Design the plunger that works three bridge contacts of an auxiliary switch.

Datum: the upper face of the frame's bottom plate, heights upwards. That plate is 3 mm thick with a 13.6 mm square hole. A striker that tilts as it rises meets the plunger 34 mm below datum and lifts it 11.2 mm. Above, a cover at 149 mm has a 9.6 mm hole. A return spring, 15 mm outside and 35 mm long when fitted, pushes down from it with 17 to 28 N. The plunger goes in from above through a 22 mm square opening.

The bridges are brass, 46 × 12 × 2 mm, narrowed to 8 mm over the middle 16.6 mm. At rest their mid-planes are at 93, 61 and 19 mm. The upper two close upwards after 8 mm of lift; the lowest rests on its contacts and opens after 3.2 mm. Each has a spring, 7 mm outside and 16 mm long. The circuits are separate. 1,000 a year.

The plunger separates three live circuits, so it is moulded in bakelite. It is compression moulded and parted down its middle, so the windows form straight through.

The body is 16 × 20 mm. Its shoulder rests on the bottom plate, and a 13 mm square foot passes the hole with 0.3 mm all round. The foot's end is rounded, so the tilting striker rolls on it. The top is at 114 mm, which leaves 35 mm for the return spring, and a 9 mm stem guides it in the cover.

Each window is 8.6 mm wide and holds a bridge by its waist, with a small peg for its spring. A 12.6 mm wide gate, 4 mm high, lets the full-width end through at assembly. The lowest window has 3.2 mm of free height under its bridge, which delays the opening.

Ribs 2 mm high lengthen the surface path between the bridges. Across them the body is 20 mm and still passes the 22 mm opening.

The part in CadQuery (millimetres):

```python
"""Slider: the brief's plunger. Its z = 0 lies 54 mm above the datum, so the datum is at z = -54."""

import math

import cadquery as cq

DRAFT = 1
GUIDE_T = 3
GUIDE_Z = (-57, 95)
ROWS = (38, 6, -26)  # make, make, break
STRAP_T = 2
STRAP_ARM = 14
BLADE_W = 12
BRIDGE_WAIST = 8
POINT_H = 1.5
SLIDER_W, SLIDER_D, SLIDER_TOP, SLIDER_PLAY, STEM_D, PLUNGER, PLUNGER_END = 16, 20, 60, 0.3, 9, 13, -88
SLIDER_RIBS, SLIDER_RIB = (51, 17, -14), 2  # creepage ribs: one above the top bridge, two between the bridges
AUX_GAP, AUX_WIPE = 8, 3.2
GATE_Z, GATE_H = 5, 4  # a wider gate in each window lets the bridge in
MAKE_BRIDGES = [row + STRAP_ARM - STRAP_T - 2 * POINT_H - AUX_GAP for row in ROWS[:2]]
BREAK_BRIDGE = ROWS[2] - STRAP_ARM + STRAP_T + 2 * POINT_H
BRIDGE_SPRING, SLIDER_SPRING = (7, 0.7, 16), (15, 1.2, GUIDE_Z[1] - SLIDER_TOP)  # outside, wire, fitted length


def about(width, middle=0):
    return (middle - width / 2, middle + width / 2)


BRIDGES = [*[(z, 1) for z in MAKE_BRIDGES], (BREAK_BRIDGE, -1)]  # height, way up
SPRING_FLOOR = -STRAP_T / 2 - BRIDGE_SPRING[2]

shoulder = GUIDE_Z[0] + GUIDE_T
profile = cq.Sketch().rect(SLIDER_D, SLIDER_TOP - shoulder).vertices().fillet(1).reset()
slider = (
    cq.Workplane("YZ", origin=(0, 0, (shoulder + SLIDER_TOP) / 2))
    .placeSketch(profile)
    .extrude(SLIDER_W / 2, taper=DRAFT / 2)
)

ribs = (
    cq.Workplane("YZ", origin=(SLIDER_W / 2, 0, 0))
    .pushPoints([(0, z) for z in SLIDER_RIBS])
    .rect(SLIDER_D - 0.5, 2 * SLIDER_RIB)
    .extrude(SLIDER_RIB, taper=20)
)
slider = slider.union(ribs)

# windows for the bridges, drawn at their wide outer ends
flare = SLIDER_W / 2 * math.tan(math.radians(DRAFT / 2))
for (height, up), wipe in zip(BRIDGES, (0, 0, AUX_WIPE)):
    for width, (low, high) in (
        (BRIDGE_WAIST, (SPRING_FLOOR, STRAP_T / 2 + wipe)),
        (BLADE_W, about(GATE_H, SPRING_FLOOR + GATE_Z)),
    ):
        window = (
            cq.Workplane("ZY", origin=(SLIDER_W / 2, 0, height + up * (low + high) / 2))
            .rect(high - low + 2 * flare, width + 2 * SLIDER_PLAY + 2 * flare)
            .extrude(SLIDER_W / 2, taper=DRAFT / 2)
        )
        slider = slider.cut(window)

plunger = (
    cq.Workplane("YZ", origin=(0, 0, (PLUNGER_END + shoulder + 1) / 2))
    .rect(PLUNGER, shoulder + 1 - PLUNGER_END)
    .extrude(PLUNGER / 2, taper=DRAFT / 2)
    .edges(cq.selectors.NearestToPointSelector((PLUNGER / 2, 0, PLUNGER_END)))
    .fillet(PLUNGER / 2 - 0.5)
)
slider = slider.union(plunger).mirror("YZ", union=True)

stem = (
    cq.Workplane("XY", origin=(0, 0, SLIDER_TOP - 1))
    .circle(STEM_D / 2)
    .extrude(SLIDER_SPRING[2] + GUIDE_T + 2)
)
slider = slider.union(stem)

for height, up in BRIDGES:
    slider = slider.union(
        cq.Workplane("XY", origin=(0, 0, height + up * SPRING_FLOOR))
        .circle(BRIDGE_SPRING[0] / 2 - 1)
        .extrude(2, both=True)
    )

result = slider
```
